A fan wheel has five hollow, backward-curved blades between a shroud and a back plate. Each is closed from two skins. This is the outer skin, with the rounded nose.
- Layout: the nose lies about 130 mm from the axis at the back plate, the tail at 190 mm there and 219 mm at the shroud. The span is about 185 mm at the nose and 137 mm at the tail.
- Inner skin: 1.2 mm aluminium 5083, curved at 330 mm radius. It meets this skin edge to edge behind the nose and face to face at the tail.
- Shroud: 2 mm aluminium 5083, with two slots of 10 x 3 mm for this skin, 194 and 215 mm from the axis and 14.5° apart.
- Back plate: 3 mm aluminium 5083, without slots.
- Motion: 2,750 rpm, with 2.2 N m of air torque per blade.
- Damp air, -25 to +40 °C. Low mass matters.
- 20,000 a year.

At 2,750 rpm the skin's own mass is its main load. In 1.2 mm aluminium it weighs about 89 g and pulls outward with 0.089 × 288² × 0.163 = 1.2 kN. Steel of the same gauge would nearly triple that. Aluminium 5083 also welds to the neighbours, which are of the same alloy.

From the nose the skin curves at 60 mm radius and then at 185 mm. With the inner skin it makes an aerofoil about 167 mm long and 19 mm thick, a deep hollow section from thin sheet.

The nose has an inside radius of 3 mm, 2.5 times the sheet. At 20,000 a year I blank the skin in a die and roll it while it is open. The nose is curled last, since it would block the rolls.

Two tongues 7 mm wide pass through the shroud's slots and stand out 0.5 mm, so they place the shroud for welding. The other edges stop 0.3 to 0.6 mm short of the discs, as a root gap for the weld.

CAD program (CadQuery, mm):

```python
"""Outer skin of a hollow fan blade.

The skin is drawn in its own frame: the origin is the blade's tail on the back plate, and z runs along the span to the shroud.
BLADE_PLANE sets it into the wheel, whose axis is z, pointing from the shroud to the back plate.
"""

import math

import cadquery as cq

BLADE_T = 1.2
SHROUD_T = 2
WHEEL_BORE = 178
BACK_Z = 272
SEAT_Z = 282
SHROUD = [(142, 79.5), (142, 117), (230, 141)], [48]
BACK = [(WHEEL_BORE / 2, SEAT_Z), (125, SEAT_Z), (141, BACK_Z), (208, BACK_Z), (232, 284)], [12, 12, 45]
FOIL, FOIL_FLAT = [(330, -28), (3.6, 150), (60, 32), (185, 42)], 2  # hollow aerofoil from its tail: radius, angle
BLADE_PLANE = cq.Location(
    cq.Plane(origin=(95, -164.5, BACK_Z), xDir=(1, 0, 0.065), normal=(0.065, -0.21, -1))
) * cq.Location((0, 0, 0), (0, 0, 1), -65)
TONGUES = (58, 277, 333)
TONGUE_W = 7


def meridian(profile, left):
    """Ends and fillet ends of a profile, moved to its left."""
    corners = [cq.Vector(*p) for p in profile[0]]
    ways = [(b - a).normalized() for a, b in zip(corners, corners[1:])]
    shifts = [cq.Vector(-way.y, way.x) * left for way in ways]
    points = [corners[0] + shifts[0]]
    for i, radius in enumerate(profile[1]):
        reach = radius * math.tan(ways[i].getAngle(ways[i + 1]) / 2)
        points.append(corners[i + 1] - ways[i] * reach + shifts[i])
        points.append(corners[i + 1] + ways[i + 1] * reach + shifts[i + 1])
    points.append(corners[-1] + shifts[-1])
    return [(p.x, p.y) for p in points]


def aerofoil():
    """The middle line of the blade's skin."""
    edges = []
    at, heading = cq.Vector(0, 0), 0
    for radius, angle in FOIL:
        turn = math.radians(angle)
        chord = 2 * radius * math.sin(abs(turn) / 2)
        way = cq.Vector(math.cos(heading), math.sin(heading))
        end = at + cq.Vector(math.cos(heading + turn / 2), math.sin(heading + turn / 2)) * chord
        edges.append(cq.Edge.makeTangentArc(at, way, end))
        heading += turn
        at = end + cq.Vector(math.cos(heading), math.sin(heading)) * FOIL_FLAT
        edges.append(cq.Edge.makeLine(end, at))
    return edges


def passage(front, back):
    """The room between shroud and back plate, less a gap at each."""
    lines = [meridian(SHROUD, front), meridian(BACK, -back)[::-1]]
    profile = cq.Workplane("XZ").moveTo(*lines[1][-1])
    for line in lines:
        profile = profile.lineTo(*line[0])
        for start, end in zip(line[1:-1:2], line[2:-1:2]):
            profile = profile.lineTo(*start).tangentArcPoint(end, relative=False)
        profile = profile.lineTo(*line[-1])
    return profile.close().revolve(360, (0, 0, 0), (0, 1, 0))


def tongue_places():
    """Where each tongue passes the shroud: x, y."""
    foil = cq.Wire.assembleEdges(aerofoil())
    room = passage(-SHROUD_T / 2, 1).val()
    places = []
    for length in TONGUES:
        on = foil.positionAt(length / foil.Length())
        line = cq.Edge.makeLine(on + cq.Vector(0, 0, -50), on + cq.Vector(0, 0, 250)).moved(BLADE_PLANE)
        a = min(line.intersect(room).Vertices(), key=lambda v: v.Z)
        places.append((a.X, a.Y))
    return places


def skin_faces():
    """The outer skin has the nose: all of the aerofoil but its first arc."""
    height = 300
    line = aerofoil()[1:]
    chord = cq.Edge.makeLine(line[-1].endPoint(), line[0].startPoint())
    outline = cq.Wire.assembleEdges(line + [chord])
    prism = cq.Solid.extrudeLinear(outline, [], cq.Vector(0, 0, height))
    # the arcs and the short flats, without the face on the chord
    return (
        cq.Workplane(obj=prism.moved(cq.Location((0, 0, -50))))
        .faces("not |Z")
        .filter(lambda f: f.geomType() == "CYLINDER" or f.Area() < 2 * FOIL_FLAT * height)
        .vals()
    )


def blade_skin():
    room = (
        cq.Workplane("XY")
        .pushPoints(tongue_places())
        .circle(TONGUE_W / 2)
        .extrude(BACK_Z)
        .intersect(passage(-SHROUD_T - 0.5, 1))
        .union(passage(0.55, 0.3))  # root gaps for the square-cut edges
    )
    space = room.val().moved(BLADE_PLANE.inverse)
    return [face for skin in skin_faces() for face in skin.intersect(space).Faces()]


walls = [
    cq.Solid.makeSolid(face.thicken(side * BLADE_T / 2).Shells()[0])
    for side in (1, -1)
    for face in blade_skin()
]

result = cq.Workplane("XY").newObject(walls).combine()
```
